This piece joins a copper pitcher's lid to its handle and gives the thumb something to pull. Positions are from the pitcher's axis and underside. The lid is a dome of 68 mm radius with its top at 167 mm, turning down through a 10 mm shoulder to 87 mm diameter. It has a flat 14 mm long, centred 29 mm behind the axis and 160 mm up, falling 25 degrees to the rear.

The handle has a slot 4.4 mm wide, with a 2.5 mm pin 60 mm out and 147 mm up; the slot's floor is 5.5 mm from the pin's centre. At 107.5 degrees open, the piece must stop on the handle's top, which runs from 79 mm out and 145 mm up to 90 mm out and 136 mm up. The lid weighs 90 g and should lift with 5 N. A thumb may hold it shut with 50 N. We need 3,000 a year.

Pad, thumb piece and lug point three ways, which suits a casting. I sand cast it in brass CC754S, parted along a ridge down its middle. The top faces fall 28 degrees from that ridge, so they draw freely from the sand.

The thumb piece ends about 27 mm above the pin. The lid's centre is 60 mm ahead of the pin, so lifting takes 0.9 × 60 / 27, or 2 N, and a little more for the leaf itself. Laid back, the thumb piece is also the stop.

The lug is 4 mm wide in the 4.4 mm slot. Sand casting can leave it 0.5 mm over, which would jam, so its sides are filed to 4 mm before fitting. Its 4 mm eye radius clears the floor by 1.5 mm, and its 2.65 mm hole gives 0.15 mm of play.

The pad swells to 11.5 mm wide for solder and narrows to a waist. A 4 mm web under the waist ends in a heel, milled to the lid's shoulder, so a push on the lid is not all taken at the pad. With the web, the waist is about 12 mm deep, and a 50 N thumb gives only some 14 MPa.

The part in CadQuery (millimetres):

```python
"""Hinge leaf."""

from math import asin, cos, hypot, radians, sin, sqrt, tan
import cadquery as cq

SHEET = 0.8  # all the copper; spinning thins the steep walls to about 0.6
DENT_DEPTH = 0.35  # of a hammer mark
MOUTH_Z = 144
DOME_D, DOME_R, DOME_Z, SHOULDER_R = 87, 68, 167, 10
SEAT_Y, SEAT_D = 29, 15  # flat under the leaf's pad
PIN_Y = 60
PIN_Z = 147
LUG_HOLE = 2.65
DRAFT = 2
EDGE_R = 1
LEAF = [(23, 163.5, 4.5, 3), (26, 163, 6.5, 9), (31, 162, 7, 11.5), (36.5, 161, 6.5, 9.5), (42, 161.5, 4.5, 4.5),
        (46.5, 165, 5.5, 6), (51, 169.5, 6, 7.5), (57, 174, 5.5, 5)]
RIDGE = 28  # slope of the two top faces
LUG_W, LUG_R, LUG_ARC, LUG_HOLLOW = 4, 4, (50, -180), 20  # the eye lies between the cheeks
LUG_WEB = (50, 153.5), (42, 149.5), (39, 153.5), (32, 157), (33, 160), (42, 161.5), (48, 166), (52.5, 169)  # under waist and pad


def section(thick, width, ridge):
    """Across a casting: its faces fall away from the parting plane, the top one by ridge degrees."""
    top, under = (thick / 2 - width / 2 * tan(radians(slope)) for slope in (ridge, DRAFT))
    points = [(0, -thick / 2), (width / 2, -under), (width / 2, top), (0, thick / 2), (-width / 2, top), (-width / 2, -under)]
    cut = cq.Wire.makePolygon([cq.Vector(x, y, 0) for x, y in points], close=True)
    return cut.fillet2D(min(EDGE_R, 0.4 * (top + under)), [v for v in cut.Vertices() if abs(v.X) > 0.1])


def bar(rows, steps, ridge=DRAFT):
    """A smooth cast bar through rows of y, z, thickness and width."""
    spine = cq.Edge.makeSpline([cq.Vector(thick, y, z) for y, z, thick, width in rows])
    flank = cq.Edge.makeSpline([cq.Vector(width, y, z) for y, z, thick, width in rows])
    cuts = []
    for u in (k / steps for k in range(steps + 1)):
        at, way = spine.positionAt(u), spine.tangentAt(u)
        plane = cq.Plane(origin=(0, at.y, at.z), xDir=(-1, 0, 0), normal=(0, way.y, way.z))
        cuts.append(section(at.x, flank.positionAt(u).x, ridge).moved(cq.Location(plane)))
    return cq.Workplane(obj=cq.Solid.makeLoft(cuts))


def rounded(piece):
    """A bar with both its ends rounded."""
    return piece.faces("%PLANE").edges().fillet(0.8 * EDGE_R)


def along(a, b, t):
    """The point at t of the way from a to b."""
    return a[0] + t * (b[0] - a[0]), a[1] + t * (b[1] - a[1])


def lug(width):
    """The web and eye, drafted both ways from the parting plane."""
    start, sweep = LUG_ARC
    eye_start, eye_end = (
        (PIN_Y + LUG_R * cos(radians(a)), PIN_Z + LUG_R * sin(radians(a))) for a in (start, start + sweep)
    )

    # centre of the hollow between the thumb piece and the eye
    top = LUG_WEB[-1]
    dy, dz = eye_start[0] - top[0], eye_start[1] - top[1]
    chord = hypot(dy, dz)
    rise = sqrt(LUG_HOLLOW**2 - chord**2 / 4) / chord
    hollow = ((top[0] + eye_start[0]) / 2 - dz * rise, (top[1] + eye_start[1]) / 2 + dy * rise)

    # drafted undersides of the neck and the heel, long enough to run out of the web
    corner, heel_end = LUG_WEB[:2]
    neck = (
        cq.Workplane("YZ")
        .polyline([along(corner, eye_end, 2), (80, 130), (80, 180), along(corner, eye_end, -1.5)])
        .close()
        .extrude(width / 2, taper=DRAFT)
    )
    heel = (
        cq.Workplane("YZ")
        .polyline([along(corner, heel_end, 3), along(corner, heel_end, -0.5), (54, 175), (26, 175)])
        .close()
        .extrude(width / 2, taper=DRAFT)
    )

    # web and eye, trimmed to those undersides and hollowed
    eye = cq.Workplane("YZ").center(PIN_Y, PIN_Z).circle(LUG_R).extrude(width / 2, taper=DRAFT)
    arm = (
        cq.Workplane("YZ")
        .polyline([(PIN_Y, PIN_Z), hollow, *reversed(LUG_WEB[1:]), (50, 139)])
        .close()
        .extrude(width / 2)
        .union(eye)
        .intersect(neck.union(heel))
        .cut(cq.Workplane("YZ").center(*hollow).circle(LUG_HOLLOW).extrude(width / 2, taper=-DRAFT))
    )
    return arm.mirror("YZ", union=True)


def leaf_casting():
    """The hinge leaf as cast, with stock under its pad and heel."""
    return lug(LUG_W).union(rounded(bar(LEAF, 18, RIDGE)))


def leaf_seat():
    """The lid under the leaf: the flat for the pad, then dome and shoulder for the web's heel."""
    dome = (
        cq.Workplane("YZ", origin=(-SEAT_D, 0, DOME_Z - DOME_R))
        .circle(DOME_R)
        .extrude(2 * SEAT_D)
        .intersect(
            cq.Workplane("XY", origin=(0, 0, MOUTH_Z)).box(2 * SEAT_D, DOME_D, DOME_R, centered=(True, True, False))
        )
        .edges("|X")
        .edges(">Z")
        .fillet(SHOULDER_R)
    )
    tilt = asin(SEAT_Y / DOME_R)
    reach = DOME_R - DENT_DEPTH
    flat = cq.Plane(
        origin=(0, reach * sin(tilt), DOME_Z - DOME_R + reach * cos(tilt)),
        xDir=(1, 0, 0),
        normal=(0, sin(tilt), cos(tilt)),
    )
    return dome.cut(cq.Workplane(flat).box(2 * SEAT_D, SEAT_D, SHEET, centered=(True, True, False)))


casting = leaf_casting()
pin_hole = cq.Workplane("YZ", origin=(-LUG_W, PIN_Y, PIN_Z)).circle(LUG_HOLE / 2).extrude(2 * LUG_W)
leaf = casting.cut(leaf_seat()).cut(pin_hole)

result = leaf
```
